Four rod pivots in a robot each turn on two ball bearings, whose inner rings slide onto a steel pin. This part holds them there.

- Pin: journal Ø20, ending 0.5 mm short of the bearing's face, with an M6 thread in its end.
- Inner ring: bore 20 mm, face out to about Ø27. The outer ring must not be touched.
- An M6 × 16 cap screw with a 0.7 mm lock washer, Ø10, pulls the part against the ring with about 3 kN.
- The cap over it has a Ø35 room that ends 11 mm from the ring's face.
- Greased for life; reversing motion of the pivot must not loosen it.
- 1600 a year.

The washer has to reach from a small screw head to the ring round the pin. At Ø25 it covers 2.5 mm of the inner ring all round and stays inside the ring's Ø27 edge, so nothing rubs.

It spans the 0.5 mm gap over the pin's end, so it bends like a small plate. With 3 kN, the moment across its middle is about 6.8 N m. Over a section of 18.4 by 3 mm that makes some 250 MPa, which C45 bears. At 2 mm it would be 560 MPa, and the washer would dish.

With lock washer and screw head the stack is 9.7 mm high and clears the cap by 1.3 mm. The hole is 6.6 mm. The washer is turned from bar and parted off, and both faces are made flat, so the ring is pressed evenly.

CAD program (build123d, mm):

```python
"""Pin washer."""

import math
from dataclasses import dataclass
from build123d import *

LEAD_IN = 0.5
CLEAR = {3: 3.4, 4: 4.5, 5: 5.5, 6: 6.6, 8: 9, 10: 11, 12: 13.5}


def outline(corners, plane=Plane.XY):
    """A face through corners (x, y) or (x, y, radius)."""
    points, stops = [Vector(*c[:2]) for c in corners], []
    for k, corner in enumerate(corners):
        here, radius = points[k], corner[2] if len(corner) > 2 else 0
        back, on = (points[k - 1] - here).normalized(), (points[(k + 1) % len(points)] - here).normalized()
        half = math.radians(back.get_angle(on)) / 2
        reach = radius / math.tan(half) if radius else 0
        crown = here + (back + on).normalized() * (radius / math.sin(half) - radius) if radius else None
        stops.append((here + back * reach, crown, here + on * reach))
    edges = []
    for (start, crown, end), following in zip(stops, stops[1:] + stops[:1]):
        edges += [Edge.make_three_point_arc(start, crown, end)] if crown else []
        edges.append(Edge.make_line(end, following[0]))
    return Face(Wire(edges)).moved(plane.location)


def turned(corners, angle=360):
    """A solid of revolution about Z through corners (r, z) or (r, z, radius)."""
    return Solid.revolve(outline(corners, Plane.XZ), angle, Axis.Z)


def machine(*features):
    """Cuts seats and holes into the piece that is being built."""
    add([place * cutter for feature in features for cutter in [turned(feature.section())] for place in feature.places], mode=Mode.SUBTRACT)


@dataclass(frozen=True)
class Round:
    """A turned blank along Z from start: outside and inside as steps (diameter, to z); inside 0 is solid. nose: a cone at the end, (radial, long)."""

    start: float
    outside: list
    inside: list = ()
    nose: tuple = ()

    @property
    def end(self):
        return self.outside[-1][1]

    def edge(self, steps, way):
        """(r, z) along the outside (way 1) or the inside (way -1), with every corner that stands out broken."""
        corners, z0 = [], self.start
        for k, (d, z1) in enumerate(steps):
            r = d / 2
            proud = [d and (not 0 <= j < len(steps) or way * (d - steps[j][0]) > 2 * LEAD_IN) for j in (k - 1, k + 1)]
            corners += [(r - way * LEAD_IN, z0), (r, z0 + LEAD_IN)] if proud[0] else [(r, z0)]
            corners += [(r, z1 - LEAD_IN), (r - way * LEAD_IN, z1)] if proud[1] else [(r, z1)]
            z0 = z1
        if self.nose and way > 0:
            corners[-2:] = [(r, z1 - self.nose[1]), (r - self.nose[0], z1)]
        return corners

    def section(self):
        return outline(self.edge(self.outside, 1) + self.edge(self.inside or [(0, self.end)], -1)[::-1], Plane.XZ)


def turned_piece(blank, *holes):
    with BuildPart() as piece:
        revolve(blank.section(), Axis.Z)
        if holes:
            machine(*holes)
    return piece.part


PIN_WASHER = Round(0, [(25, 3)], [(CLEAR[6], 3)])

result = turned_piece(PIN_WASHER)
```
